- Holds the two bearings of a vertical belt shaft in a sliding carrier plate.
- Datum: the carrier's top face, z = 0. The plate is 6 mm thick, with a Ø32 bore and three M3 threads on a 40 mm circle.
- Bearings: two 6000 (10 × 26 × 8) at −25.5 to −17.5 and −1 to 7, with a spacer between their outer rings.
- Below the plate the part passes a slot 34 mm wide, then stands between the two runs of the lift belt. These lie at −26.5 to −16.5, their teeth 18 mm from the shaft's axis. A pinion flange, Ø21, turns with its top at −28.
- On top lie a retaining ring and a brake, both Ø47, on the same three M3 screws.
- Belt pull loads the lower bearing with about 445 N sideways, the upper one hardly at all.
- Needed: 600 a year.

The load sits low, so the lower bearing should come close to the pinion. A Ø32 nose reaches down to −27, 1 mm above the pinion's flange, and keeps 1 mm a side in the slot and 2 mm a side to the lift belt.

One Ø26 bore runs from the top to a lip 1.5 mm thick. The lower bearing rests on this lip, and the Ø23 opening in it stays clear of the inner ring. One straight bore keeps both bearings in line.

The nose's wall is 3 mm. It has 0.04 mm of play in the plate's bore, so the flange holds it. From the flange's underside to the bearing's centre is 21.5 mm, so 445 N gives 9.6 N·m on 1,815 mm³, or 5.3 MPa. Aluminium 6061 is ample.

The Ø47 flange is 7 mm thick, flush with the upper bearing, and takes three 3.4 mm holes. The spigot is turned first, then held in a collet while the bore is cut.

The part in CadQuery (millimetres):

```python
"""Bearing housing."""

import cadquery as cq

FIT = 0.04
LEAD_IN = 0.5
CLEAR = {3: 3.4, 4: 4.5, 5: 5.5, 6: 6.6, 8: 9, 12: 13.5}

ROLL_BRAKE_D, ROLL_BRAKE_PCD = 47, 40
BEARING_D = 26
BEARING_LIP = 23
BEARING_SEAT = 1.5
HOUSING_D, HOUSING_T, HOUSING_NOSE = 32, 7, 27  # its nose reaches down inside the lift belt's loop, to just above the pinion


def pilot(d):
    return (d - FIT) / 2


nose = (
    cq.Workplane("XY")
    .circle(pilot(HOUSING_D))
    .extrude(-HOUSING_NOSE)
    .faces("<Z")
    .edges()
    .chamfer(LEAD_IN)
)

housing = (
    cq.Workplane("XY")
    .circle(ROLL_BRAKE_D / 2)
    .extrude(HOUSING_T)
    .union(nose)
    .faces(">Z")
    .workplane(origin=(0, 0, HOUSING_T))
    .cboreHole(BEARING_LIP, BEARING_D, HOUSING_T + HOUSING_NOSE - BEARING_SEAT)
    .faces(">Z")
    .edges(cq.selectors.RadiusNthSelector(0))
    .chamfer(LEAD_IN)
)

result = (
    housing.faces(">Z")
    .workplane(origin=(0, 0, HOUSING_T))
    .polarArray(ROLL_BRAKE_PCD / 2, 60, 360, 3)
    .hole(CLEAR[3])
)
```
